Two servos make up the thigh of a small humanoid robot, and this bracket is all that joins them.

Seen from the side, with the upper (hip) shaft as datum, the knee shaft is 55 mm lower and 22 mm further back. The hip servo's tail points down. The knee servo's tail points up and forward, 65 degrees from vertical.

Both cases are 40 × 20 mm, 39.5 mm between faces, with the shaft 10 mm from one end. Screw holes, 1.6 mm for 2 mm tapping screws, measured from the shaft towards the tail:
- drive face: 20.5 mm (7 mm either side) and 27.5 mm;
- rear face: 13.5 and 27.5 mm, 7 mm either side.

Discs of 20 mm turn on both faces, the rear ones 0.7 mm off the case. Drive faces point outward on both legs.

Torque is 0.55 N m in use and 1.67 N m stalled. We need 2,000 a year, preferably one shape for left and right.

The two tails nearly meet, with 3.3 mm between them, so a short U reaches both. Its back runs down the front of the thigh, 37.7 mm long, and its flanges lie on the servos' faces, 39.7 mm apart inside for 0.2 mm of play.

Each flange has nine holes, taken from the drive and rear patterns of both servos. Either flange can then lie outward, and one shape serves both legs. Some holes stay empty.

The knee servo has room for only two screws on each face. If the drive pair, 9.9 mm apart, took a stall alone, each would carry 1.67 / 0.0099 = 169 N. In 1 mm 5052-H32 aluminium that is 84 MPa of bearing pressure, which is acceptable, so I stay at 1 mm, laser cut and bent twice.

The flange's lower edge slants back to leave 4.6 mm round the knee's disc. At the top it starts 17.8 mm from the hip shaft, clear of that disc too.

CAD program (build123d, mm):

```python
"""Thigh bracket. Joins hip pitch and knee servo. Both flanges have both hole patterns, so it serves left and right.
The origin is on the hip shaft, midway between the flanges; x points down, y forward and z along the shaft."""

import math
from build123d import *

SHEET = 1.0
HAND_SHEET = 1.5
SCREW_HOLE = 2.4
SERVO_WIDTH = 20
DRIVE_FACE, REAR_FACE = 19, -20.5
CASE_HALF = (DRIVE_FACE - REAR_FACE) / 2
CASE_PLAY = 0.2  # of a U bracket over a case: it seats on the drive face, and the rear screws close the rest
U_HALF = CASE_HALF + CASE_PLAY / 2
MOUNT_X, MOUNT_PITCH = 20.5, 7
DRIVE_MOUNTS = [(MOUNT_X, MOUNT_PITCH), (MOUNT_X, -MOUNT_PITCH), (MOUNT_X + MOUNT_PITCH, 0)]
TAIL_MOUNTS = [(MOUNT_X + MOUNT_PITCH, way * MOUNT_PITCH) for way in (1, -1)]
SEAT = SERVO_WIDTH / 2 + 0.5  # inside of a plate that lies along a servo's side
KNEE_DOWN, KNEE_BACK, KNEE_SET = 55, 22, 65  # the knee servo, from the hip pitch servo
THIGH_TOP, THIGH_END, THIGH_HEEL = 17.8, 55.5, 46
PALM_SEAT = 10.8


def fold(sheet, at, way, width, angle=90, thickness=SHEET):
    """Adds a bend at the edge of a sheet, toward its +z. Gives the plane of the flange: x along the bend, y away from it."""
    edge = Plane(sheet.from_local_coords((*at, 0)), x_dir=sheet.x_dir * way[1] - sheet.y_dir * way[0], z_dir=sheet.z_dir)
    axis = Axis(edge.from_local_coords((0, 0, 2 * thickness if angle > 0 else -thickness)), edge.x_dir * math.copysign(1, angle))
    corners = [(-width / 2, 0, 0), (width / 2, 0, 0), (width / 2, 0, thickness), (-width / 2, 0, thickness)]
    revolve(Face(Wire.make_polygon([edge.from_local_coords(c) for c in corners])), axis, abs(angle))
    origin = Vertex(edge.origin).rotate(axis, abs(angle)).center()
    return Plane(origin, x_dir=edge.x_dir, z_dir=edge.z_dir.rotate(Axis((0, 0, 0), axis.direction), abs(angle)))


def outline(points, mode=Mode.ADD):
    """A polygon in the open sketch, whichever way round its corners are listed."""
    area = sum(a[0] * b[1] - b[0] * a[1] for a, b in zip(points, points[1:] + points[:1]))
    return Polygon(*(points if area > 0 else points[::-1]), align=None, mode=mode)


def holes(points, d=SCREW_HOLE):
    with Locations(*points):
        Circle(d / 2, mode=Mode.SUBTRACT)


def on_knee(points):
    """Points of the knee servo, seen from the hip pitch servo with +y forward."""
    c, s = math.cos(math.radians(KNEE_SET)), math.sin(math.radians(KNEE_SET))
    return [(KNEE_DOWN - x * c + y * s, -KNEE_BACK + x * s + y * c) for x, y in points]


KNEE_DRIVE_MOUNTS, KNEE_REAR_MOUNTS = on_knee(DRIVE_MOUNTS[1:]), on_knee(TAIL_MOUNTS)
SIDE_PLATE, PALM = (Plane((0, y, 0), x_dir=(1, 0, 0), z_dir=(0, -1, 0)) for y in (SEAT + SHEET, PALM_SEAT + HAND_SHEET))
SIDE_FLAT = U_HALF - SHEET


def across_servo(points, side, root=SEAT - SHEET):
    """Points of a servo's face, on a flange folded from a plate along its side."""
    return [(side * x, root - y) for x, y in points]


length, middle = THIGH_END - THIGH_TOP, (THIGH_TOP + THIGH_END) / 2
root, edge = SEAT - SHEET, -SERVO_WIDTH / 2 - 0.5
with BuildPart() as thigh:
    with BuildSketch(SIDE_PLATE), Locations((middle, 0)):
        Rectangle(length, 2 * SIDE_FLAT)
    extrude(amount=SHEET)
    for side in (1, -1):
        flange = fold(SIDE_PLATE, (middle, side * SIDE_FLAT), (0, side), length)
        with BuildSketch(flange.shift_origin(flange.origin - Vector(middle, 0, 0))):
            outline(across_servo([(THIGH_TOP, root), (THIGH_END, root), (THIGH_HEEL, edge), (THIGH_TOP, edge)], side))
            holes(across_servo(DRIVE_MOUNTS + TAIL_MOUNTS + KNEE_DRIVE_MOUNTS + KNEE_REAR_MOUNTS, side))
        extrude(amount=SHEET)

result = thigh.part
```
